The gas injector of a vapour deposition reactor needs an upright tube that returns 3 l/min of cooling water from the injector's tip, round a central feed pipe 6 mm in outside diameter, and keeps this water apart from the process gas outside. Measured up from the underside of the tip's cover, it fills a 12 mm hole through the 2 mm cover, runs in a gas passage of 16 mm bore up to 122 mm, passes a 12 mm seat from 122 to 128 mm, into which it is pushed from below, and ends in a 12 mm socket of the water head, from 149 to 152 mm. These neighbours are 316L; the water is at 4 bar, the gas side sees vacuum, hydrogen, ammonia and chlorine, no joint may leak, and 40 tubes are needed a year.

No joint may leak, so all three are TIG welded, and the tube is 316L like its neighbours. It is made from 12 x 1 mm tube, turned at its upper end.

- **Bore 10 mm:** it leaves 2 mm round the feed pipe. That is π/4 × (10² − 6²) = 50 mm², so 3 l/min flows at 1 m/s.
- **Outside 12 mm:** it fills the cover's hole and leaves 2 mm all round for the gas.
- **Wall:** water at 4 bar against vacuum makes 0.5 MPa. At the thinnest length, the hoop stress is 0.5 × 5 / 0.975 = 2.6 MPa.
- **Upper 32 mm:** this is turned to 11.95 mm, so that it slides through the 12 mm seat. The step lies 2 mm below the seat, and a 0.5 mm chamfer leads the end in.
- **Length 152 mm:** it reaches from the cover's underside to the upper end of the head's socket.

The model, in OpenSCAD:

```openscad
// Tip stem. Heights are the reactor's: the underside of the tip's cover lies at z = 212.

$fn = 96;

INJECTOR_Z = 207;
TUBE_PLAY = 0.05;
TUBE_LEAD = 0.5;
TUBE_SEAT = 6;
INJECTOR_TUBES = [[12, 10, 364], [20, 16, 340], [32, 28, 318], [52, 40, 296]];  // outside, bore, top
TIP_T = 7;
TIP_COVER_T = 2;
TIP_TOP = INJECTOR_Z + TIP_T;

d = INJECTOR_TUBES[0][0];
bore = INJECTOR_TUBES[0][1];
top = INJECTOR_TUBES[0][2];
seat_z = INJECTOR_TUBES[1][2] - TUBE_SEAT - 2;

module stem() {
    bottom = TIP_TOP - TIP_COVER_T;
    seat_r = (d - TUBE_PLAY) / 2;

    rotate_extrude()
        polygon([
            [bore / 2, bottom],
            [d / 2, bottom],
            [d / 2, seat_z],
            [seat_r, seat_z],
            [seat_r, top - TUBE_LEAD],
            [seat_r - TUBE_LEAD, top],
            [bore / 2, top]
        ]);
}

stem();
```
